- Upper body of a hung 230 V greenhouse light. IP65, sun, 0 to 40 °C. 50,000 a year.
- Datum: centre of the rim's underside; X across, Y along, Z up, in mm.
- Cover: outline 1,266 x 132, ends R195, corners R17. Its sealing edge, 4.7 inside that, rises to Z 8 to 9.5 into poured foam 6 high.
- Ten clips at X ±57.6, Z 25, Y 0, ±270, ±540: body 30 wide, 4 mm pins, 37.2 over their ends. Each pulls down 40 N for good.
- Gear tray: 106 wide, flange tops at Z 21; ballast on it up to Z 34.
- Tray fixers, Y ±450: 6.3 eye resting at Z 34 on a 3 mm screw; 90° between stops.
- Straps, Y ±432: 3.4 eye, top at Z 37.
- Two hanging wires in bushes for 6 mm holes, 105 N together.
- One M20 gland, nut 24 across flats.
- Brackets at Y ±415: 55 wide, jaws 4 high, 65 apart.

Live parts, sun and a lasting pull from the clips point to UV-stabilised V0 polycarbonate. It is injection moulded with 1.8 mm walls, since one tool then forms every seat.

The rim holds a groove 5.6 mm wide at its floor, at Z 11.7, where the foam is poured. Each clip gets two ribs with pin seats open upward. A slit lets the outer jaw spring as the pin goes in, and a keeper overhangs the pin's end. A slide on each side draws the keepers' scallops and the bracket seats, 56 mm long.

The clips' pull tends to spread the sides, so a rib crosses the back at each pair and reaches down to Z 21.5, just above the tray. Twelve short ribs stop the tray's flanges at Z 21.

Bosses carry fixers and straps, and a 1.4 mm rib ends each fixer's turn both ways. Two ribs 24.8 mm apart hold the gland's nut, so it needs no spanner. The cable entry, 20.5 mm, is drilled afterwards in one end.

CAD program (FreeCAD, mm):

```python
"""Housing."""

import math
import FreeCAD as App
import Part
from FreeCAD import Vector

DRAFT = 1
RIB_DRAFT = 0.6
LEAD_IN = 0.4
LENGTH, WIDTH = 1266, 132
CORNER, BOW = 17, 195  # corner radius; radius of the bowed ends
RIM_H, RIM_ROUND, LEDGE = 13.5, 1.5, 7.5
GROOVE_OUT, GROOVE_IN, LIP_Z = 1.9, 7.5, 1  # gasket groove and its inner lip
WALL = 1.8
TOP = 48
CREASE = (39, 38, 618.5, 14)
SHOULDER = [(RIM_H, WIDTH / 2 - LEDGE, LENGTH / 2 - LEDGE, CORNER - LEDGE), (23, 55.5, 623.5, 11), (32, 48.5, 621, 13), CREASE]
BACK = [CREASE, (43, 37, 617, 13.5), (46, 34.8, 614.5, 12), (47.5, 32, 611.7, 9.5), (TOP, 28.5, 608.2, 6)]
RECESS_W, RECESS_Z, RECESS_R, RECESS_Y = 42, 13, 11, 615.5  # flat for the cable entry in each end, open down to the ledge
ENTRY_D, ENTRY_Z = 20.5, 30  # M20 x 1.5 gland to EN 62444; a socket 32 across reaches its hexagon
NUT_WAY, NUT_RIB_T, NUT_RIB_W, NUT_RIB_Z = 24.8, 1.2, 4, 20  # two ribs hold the lock nut by its flats, so it needs no spanner
SEAT_Y, SEAT_L, SEAT_X, SEAT_Z, SEAT_H = 415, 56, 32.5, 39.5, 4.2  # undercut seats for ceiling brackets
SEAT_TOP_X, SEAT_TOP_Z = 30, 46
HANGER_Y, HANGER_HOLE = 485, 6
RING_D, RING_H = 18, 3  # ring round the sealing bush
RIB_T = 1  # at the tip
FIXER_Y = 450
TRAY_RIB_Y, TRAY_RIB_X = (-560, -FIXER_Y, -135, 135, FIXER_Y, 560), 48
BOSS_D, BOSS_Z, BOSS_PILOT, GUSSET_L, GUSSET_Z = 6, 34, 2.6, 14, 40.5
STOP_T, STOP_Z = 1.4, 36  # the rib that ends a fixer's quarter turn both ways
STRAP_Y, STRAP_BOSS_Z = 432, 37
FRAME = [(22, 37), (40, 29), (49, 21.5), (57, 21.5)]  # half the lower edge of the rib that keeps the housing from spreading at each pair of clips
CLIP_COUNT = 5
CLIP_PITCH = 270
CLIP_W = 30
PIVOT_X, PIVOT_Z = 57.6, 25
PIN_D = 4
CHEEK_T, CHEEK_GAP, CHEEK_TOP = 2, 0.3, PIVOT_Z + PIN_D / 2 + 0.9
PIN_SEAT_D, SEAT_SLIT = PIN_D + 0.2, 1.1  # the slit lets the outer jaw spring open for the pin
KEEPER_T, KEEPER_LIP = 1.4, 0.55  # beside each cheek, a lip overhangs the end of the pin
PIN_SEAT_Z = PIVOT_Z + (PIN_SEAT_D - PIN_D) / 2  # the gasket pulls the pin to the bottom of its seat
GROOVE_Z = RIM_H - WALL
TUBE_Z = -18
HOLDER_DROP = 23
TRAY_Z = TUBE_Z + HOLDER_DROP
TRAY_H = 16
CLIP_Y = [(i - (CLIP_COUNT - 1) / 2) * CLIP_PITCH for i in range(CLIP_COUNT)]
CHEEK_Y = CLIP_W / 2 + CHEEK_GAP + CHEEK_T / 2
BOSSES = [(0, end * y, z) for y, z in ((FIXER_Y, BOSS_Z), (STRAP_Y, STRAP_BOSS_Z)) for end in (1, -1)]
ENTRY = App.Placement(Vector(0, RECESS_Y, ENTRY_Z), App.Rotation(Vector(1, 0, 0), -90 + DRAFT))  # its z points out through the far end wall
SIDES = (0, 180)


def tan(degrees):
    return math.tan(math.radians(degrees))


def arc(x, y, z, radius, start, end):
    """A level arc round x, y from start to end degrees."""
    return Part.makeCircle(radius, Vector(x, y, z), Vector(0, 0, 1), start, end)


def plan(z, half_w, half_l, corner, bow=BOW):
    """An outline with straight sides and bowed ends, at height z."""
    bow_y = half_l - bow
    x = half_w - corner
    rise = math.sqrt((bow - corner) ** 2 - x**2)
    y = bow_y + rise
    turn = math.degrees(math.atan2(rise, x))
    return Part.Wire([
        Part.makeLine(Vector(half_w, -y, z), Vector(half_w, y, z)),
        arc(x, y, z, corner, 0, turn),
        arc(0, bow_y, z, bow, turn, 180 - turn),
        arc(-x, y, z, corner, 180 - turn, 180),
        Part.makeLine(Vector(-half_w, y, z), Vector(-half_w, -y, z)),
        arc(-x, -y, z, corner, 180, 180 + turn),
        arc(0, -bow_y, z, bow, 180 + turn, 360 - turn),
        arc(x, -y, z, corner, 360 - turn, 360),
    ])


def rim(z, inset):
    """The rim's outline, set in by the same amount all round."""
    return plan(z, WIDTH / 2 - inset, LENGTH / 2 - inset, CORNER - inset, BOW - inset)


def band(z0, inset, z1, lean):
    """The rim's outline from z0 to z1; it leans inward on the way by lean degrees."""
    return Part.makeLoft([rim(z0, inset), rim(z1, inset + abs(z1 - z0) * tan(lean))], True, True)


def smooth(rows):
    """A smooth body through the outlines of the rows."""
    return Part.makeLoft([plan(*row) for row in rows], True, False, False, 8)


def rectangle(x, y, z, width, length, corner=0):
    """A level rectangle centred on x, y, with rounded corners if corner is given."""
    w, l = width / 2, length / 2
    if not corner:
        points = [Vector(x + a, y + b, z) for a, b in ((-w, -l), (w, -l), (w, l), (-w, l), (-w, -l))]
        return Part.makePolygon(points)
    a, b = w - corner, l - corner
    return Part.Wire([
        Part.makeLine(Vector(x + w, y - b, z), Vector(x + w, y + b, z)),
        arc(x + a, y + b, z, corner, 0, 90),
        Part.makeLine(Vector(x + a, y + l, z), Vector(x - a, y + l, z)),
        arc(x - a, y + b, z, corner, 90, 180),
        Part.makeLine(Vector(x - w, y + b, z), Vector(x - w, y - b, z)),
        arc(x - a, y - b, z, corner, 180, 270),
        Part.makeLine(Vector(x - a, y - l, z), Vector(x + a, y - l, z)),
        arc(x + a, y - b, z, corner, 270, 360),
    ])


def block(x, y, z, width, length, height, taper, corner=0):
    """A block that stands on a rectangle; its sides lean inward by taper degrees."""
    grow = -height * tan(taper)
    foot = rectangle(x, y, z, width, length, corner)
    head = rectangle(x, y, z + height, width + 2 * grow, length + 2 * grow, corner + grow if corner else 0)
    return Part.makeLoft([foot, head], True, True)


def prism(points, reach):
    """An outline of x, z points, drawn out by reach both ways along y."""
    outline = Part.makePolygon([Vector(x, -reach, z) for x, z in [*points, points[0]]])
    return Part.Face(outline).extrude(Vector(0, 2 * reach, 0))


def inside(rows, wall):
    """The rows of the room one wall inside a shell; the first keeps its height and the last is the flat crown."""
    way = math.copysign(1, rows[-1][0] - rows[0][0])
    leans = [[math.atan2(a[i] - b[i], abs(b[0] - a[0])) for a, b in zip(rows, rows[1:])] for i in (1, 2)]
    room = [(rows[0][0], *(size - wall for size in rows[0][1:]))]
    for k, (z, half_w, half_l, corner) in enumerate(rows[1:-1]):
        side, end = ((lean[k] + lean[k + 1]) / 2 for lean in leans)
        rise, inset = wall * math.sin(side), wall * math.cos(side)
        room.append((z - way * rise, half_w - inset, half_l - (wall - rise * math.sin(end)) / math.cos(end), corner - inset))
    return [*room, (rows[-1][0] - way * wall, *rows[-1][1:])]


def turned(part):
    """A feature and its twin on the other side or end."""
    return [part.rotated(Vector(0, 0, 0), Vector(0, 0, 1), angle) for angle in SIDES]


def spread(parts, places):
    """Copies of the parts at each of the places along y."""
    return [part.translated(Vector(0, y, 0)) for y in places for part in parts]


def end_recess(grow):
    """The recess in an end of the housing, or with grow, the wall behind it."""
    low, half = ENTRY_Z - RECESS_Z + grow, RECESS_W / 2 + grow
    corners = [(-half, low), (-half - 1.5, -25), (half + 1.5, -25), (half, low), (-half, low)]
    floor = Part.Face(Part.makePolygon([Vector(x, y, -grow) for x, y in corners]))
    recess = floor.extrude(Vector(0, 0, 14 + grow))
    edges = [e for e in recess.Edges if e.CenterOfMass.y > low - 0.01 and abs(e.CenterOfMass.x) > 1]
    return recess.makeFillet(RECESS_R + grow, edges).transformed(ENTRY.toMatrix())


def seat_slot(reach=10):
    """The undercut of a bracket seat, drawn by a side core."""
    slot = block(0, 0, 0, SEAT_L, SEAT_H, reach, -DRAFT, 0.6)
    sideways = App.Rotation(Vector(0, 1, 0), Vector(0, 0, 1), Vector(1, 0, 0))
    return slot.transformed(App.Placement(Vector(SEAT_X, 0, SEAT_Z + SEAT_H / 2), sideways).toMatrix())


def seat_step():
    """The lowered top of a bracket seat."""
    return block(SEAT_TOP_X + 10, 0, SEAT_TOP_Z, 20, SEAT_L, 4, -5, 1)


def seat_backing():
    """The wall behind a bracket seat."""
    lower, upper = [
        block(x - WALL + 10, 0, z - WALL, 20, SEAT_L + 2 * (WALL + grow), TOP - z + WALL, -DRAFT, 2)
        for x, z, grow in ((SEAT_X, SEAT_Z, 0), (SEAT_TOP_X, SEAT_TOP_Z, 0.4))
    ]
    return lower.fuse(upper).removeSplitter()


def cheek_slab(extra=0):
    """What lies between the two drafted faces of a cheek; extra moves the face that looks away from the clip."""
    return block(0, CHEEK_Y + extra / 2, RIM_H - 1, 2 * WIDTH, CHEEK_T + extra, 20, RIB_DRAFT)


def cheeks():
    """The two ribs that carry a clip. Each seat is open upward, with no undercut; the keeper's scallop beside it is drawn by a side core."""
    r, foot, back, lip = PIN_SEAT_D / 2, RIM_H - 1, 48, PIN_SEAT_Z + PIN_D / 2
    crest = [(PIVOT_X - r - 0.1, CHEEK_TOP + 0.5), (back, CHEEK_TOP + 4.6), (back, foot)]
    jaw = [(64.2, foot), (64, 19), (PIVOT_X + r + 1.1, CHEEK_TOP), (PIVOT_X + r + 0.4, CHEEK_TOP), (PIVOT_X + r + 0.03, lip), (PIVOT_X + r, PIN_SEAT_Z)]

    keeper = prism([(PIVOT_X - r + 0.8, foot), (PIVOT_X - r + KEEPER_LIP, lip), *crest], CLIP_W)
    keeper = keeper.cut(Part.makeCylinder(r, 2 * CLIP_W, Vector(PIVOT_X, -CLIP_W, PIN_SEAT_Z), Vector(0, 1, 0)))
    keeper = keeper.common(cheek_slab(KEEPER_T)).cut(cheek_slab())

    points = [Vector(x, -CLIP_W, z) for x, z in [(PIVOT_X - r, PIN_SEAT_Z), *crest, *jaw]]
    seat = Part.Arc(points[-1], Vector(PIVOT_X, -CLIP_W, PIN_SEAT_Z - r), points[0]).toShape()
    rib = Part.Face(Part.Wire([*Part.makePolygon(points).Edges, seat])).extrude(Vector(0, 2 * CLIP_W, 0))
    slit = [(-SEAT_SLIT / 2, 0), (-SEAT_SLIT / 2 + 0.1, -9), (SEAT_SLIT / 2 - 0.1, -9), (SEAT_SLIT / 2, 0)]
    rib = rib.cut(prism([(PIVOT_X + x, PIN_SEAT_Z + z) for x, z in slit], CLIP_W + 1))
    rib = rib.common(cheek_slab()).fuse(keeper).removeSplitter()
    return rib.fuse(rib.mirror(Vector(0, 0, 0), Vector(0, 1, 0)))


def frame_rib():
    """A rib across the inside of the back, from shoulder to shoulder; it clears ballast, cord and tray."""
    side = [*FRAME, (FRAME[-1][0], TOP)]
    rib = prism([*side, *[(-x, z) for x, z in reversed(side)]], 2 * RIB_T)
    return rib.common(block(0, 0, FRAME[-1][1] - 1, WIDTH, RIB_T, TOP, -RIB_DRAFT))


def inner_ribs():
    """Tray ribs, bosses for fixers and straps, stop ribs, nut ribs and hanger rings, all drawn up past the housing's back."""
    ribs = [block(s * (TRAY_RIB_X + 5), y, TRAY_Z + TRAY_H, 10, RIB_T, 20, -RIB_DRAFT) for y in TRAY_RIB_Y for s in (1, -1)]
    for x, y, z in BOSSES:
        r, height = BOSS_D / 2, TOP - z
        ribs.append(Part.makeCone(r, r + height * tan(RIB_DRAFT), height, Vector(x, y, z + LEAD_IN)))
        ribs.append(Part.makeCone(r - LEAD_IN, r, LEAD_IN, Vector(x, y, z)))
        ribs.append(block(x, y, GUSSET_Z, GUSSET_L, RIB_T, TOP - GUSSET_Z, -RIB_DRAFT))
    for y in (FIXER_Y, -FIXER_Y):
        ribs.append(block(0, y, STOP_Z, STOP_T, GUSSET_L, TOP - STOP_Z, -RIB_DRAFT))
    for x in (-1, 1):
        for y in (-1, 1):
            ribs.append(block(x * (NUT_WAY + NUT_RIB_T) / 2, y * (RECESS_Y - WALL), NUT_RIB_Z, NUT_RIB_T, 2 * NUT_RIB_W, TOP - NUT_RIB_Z, -RIB_DRAFT))
    height = RING_H + WALL
    lean = height * tan(DRAFT)
    outer, bore = RING_D / 2, RING_D / 2 - 1.2 * RIB_T
    for y in (HANGER_Y, -HANGER_Y):
        base = Vector(0, y, TOP - height)
        ribs.append(Part.makeCone(outer, outer + lean, height, base).cut(Part.makeCone(bore, bore - lean, height, base)))
    return ribs[0].multiFuse(ribs[1:]).removeSplitter()


def housing_room():
    """The room inside the housing, less all that stands in it."""
    rows = inside(SHOULDER + BACK[1:], WALL)
    room = Part.makeLoft([plan(*rows[0]), plan(-1, *(size + 0.25 for size in rows[0][1:]))], True, True)
    room = room.fuse(smooth(rows[: len(SHOULDER)]))
    room = room.fuse(smooth(rows[len(SHOULDER) - 1 :]))
    room = room.cut(turned(end_recess(WALL)))
    room = room.cut(spread(turned(seat_backing()), (SEAT_Y, -SEAT_Y)))
    room = room.cut(inner_ribs())
    return room.cut(spread([frame_rib()], CLIP_Y))


def groove():
    """The gasket groove and the room under its inner lip."""
    return band(GROOVE_Z, GROOVE_OUT, -1, -DRAFT).cut(band(GROOVE_Z, GROOVE_IN, LIP_Z, DRAFT))


def housing_moulding():
    """The housing as it leaves the mould, with both cable entries shut."""
    flange = band(0, 0, RIM_H, DRAFT)
    flange = flange.makeFillet(RIM_ROUND, [e for e in flange.Edges if e.CenterOfMass.z > RIM_H - 0.01])

    housing = smooth(SHOULDER).fuse(smooth(BACK))
    housing = housing.cut(turned(end_recess(0)))
    housing = housing.fuse(flange).removeSplitter()
    housing = housing.cut(spread(turned(seat_slot()) + turned(seat_step()), (SEAT_Y, -SEAT_Y)))
    housing = housing.fuse(spread(turned(cheeks()), CLIP_Y)).removeSplitter()
    housing = housing.cut(housing_room())
    housing = housing.cut(groove())
    holes = [Part.makeCone(BOSS_PILOT / 2 + 0.05, BOSS_PILOT / 2 - 0.07, TOP - WALL - z + 0.3, Vector(x, y, z)) for x, y, z in BOSSES]
    for y in (HANGER_Y, -HANGER_Y):
        holes.append(Part.makeCylinder(HANGER_HOLE / 2, 2 * WALL, Vector(0, y, TOP - 2 * WALL)))
    return housing.cut(holes)


entry = Part.makeCylinder(ENTRY_D / 2, 4 * WALL, Vector(0, 0, -2 * WALL)).transformed(ENTRY.toMatrix())

result = housing_moulding().cut(entry).removeSplitter()
Part.show(result)
```
